- Guides a sliding tube whose roller stops a wheelchair from tipping backwards.
- Datum: drive axle, side view.
- Slider: 18 mm outside, level, 97 mm below the axle. Its roller pivot is 94 mm behind the axle for transport and 174 mm for driving. Its front end is 154 mm ahead of that pivot.
- The pivot's screw head, 14 mm across, must stop the slider going in.
- A 6 mm sprung button, 134 mm ahead of the pivot, locks both positions and keeps the slider from turning.
- Upper support: the beam's lower edge, radius 12.5 mm, centred 162 mm ahead of and 75 mm above the axle. The beam rises forward at 29°; its middle is 12.5 mm outside the motor plate's face.
- Lower support: the motor plate's foot, which at the slider's height reaches 15 mm either side of the axle.
- Load: 735 N upward at the roller, 25 mm inboard of the slider.
- Outdoors, wet. 20,000 a year.

With the slider out, the load acts 159 mm behind the plate's foot. A 22 x 1.5 mm tube has a section modulus of 464 mm³, so it sees 735 x 159 / 464 = 252 MPa. S355 steel, yielding at 355 MPa, carries that and welds to both supports. The 19 mm bore leaves 0.5 mm round the slider for paint and dirt.

One bend of 50 mm radius joins the level guide to the leg that rises to the beam, where the end is notched to fit the round edge. The bend starts 13 mm ahead of the pushed-in slider, so the slider stays in straight tube. The mouth ends 7 mm ahead of the transport pivot, where the screw head meets it.

Two 6.5 mm cross holes, 40 mm ahead of and 40 mm behind the axle, take the button. They are drilled through the sides, at mid-height, where upward bending stresses the tube least. The tube is bent, drilled in a jig, welded and powder coated.

The part in OpenSCAD (millimetres):

```openscad
// Anti-tip tube. Its origin is the roller's pivot in the transport position; X points rearward, Y up.

$fn = 192;

function toward(angle) = [cos(angle), sin(angle)];

function polar(start, length, angle) = start + toward(angle) * length;

// The point u along a line that leaves origin at angle, and v to the left of its direction (below the beam's).
function local(origin, angle, u, v = 0) = polar(polar(origin, u, angle), v, angle + 90);

WALL = 1.5;
WELD_GAP = 0.2;
WHEEL_R = 155;
BEAM_ANGLE = 151;
AXLE = [0, WHEEL_R];
BEAM_D = 25;
TIP_TOP = local(AXLE, BEAM_ANGLE, 178, BEAM_D / 2);
TIP_KNEE = [-110, 58];
ROLLER_AT = [94, 58];
TIP_END = ROLLER_AT - [7, 0];
TIP_D = 22;
TIP_BEND = 50;
TIP_REACH = 80;
SNAP_AT = [-40, ROLLER_AT.y];
SNAP_HOLE = 6.5;
eps = 0.01;

// centre line, with the knee rounded to the bend radius
way = (TIP_KNEE - TIP_TOP) / norm(TIP_KNEE - TIP_TOP);
turn = acos(way.x);
setback = TIP_BEND * tan(turn / 2);
bend_start = TIP_KNEE - way * setback;
bend_end = TIP_KNEE + [setback, 0];

// a round bar along the centre line, longer by over at both ends
module bar(d, over = 0) {
    translate(TIP_TOP - way * over)
        rotate([0, 0, -turn])
            rotate([0, 90, 0])
                cylinder(d = d, h = norm(bend_start - TIP_TOP) + over + eps);

    translate(bend_end + [0, TIP_BEND])
        rotate([0, 0, -90 - turn])
            rotate_extrude(angle = turn)
                translate([TIP_BEND, 0])
                    circle(d = d);

    translate(bend_end - [eps, 0])
        rotate([0, 90, 0])
            cylinder(d = d, h = TIP_END.x - bend_end.x + over + eps);
}

// the beam that the top end is coped to
module beam() {
    translate(TIP_TOP)
        rotate([0, 0, BEAM_ANGLE])
            rotate([0, 90, 0])
                cylinder(d = BEAM_D + WELD_GAP, h = 80, center = true);
}

module snap_holes() {
    for (x = [0, TIP_REACH])
        translate(SNAP_AT + [x, 0])
            cylinder(d = SNAP_HOLE, h = 2 * TIP_D, center = true);
}

translate(-ROLLER_AT)
    difference() {
        bar(TIP_D);
        bar(TIP_D - 2 * WALL, over = 1);
        beam();
        snap_holes();
    }
```
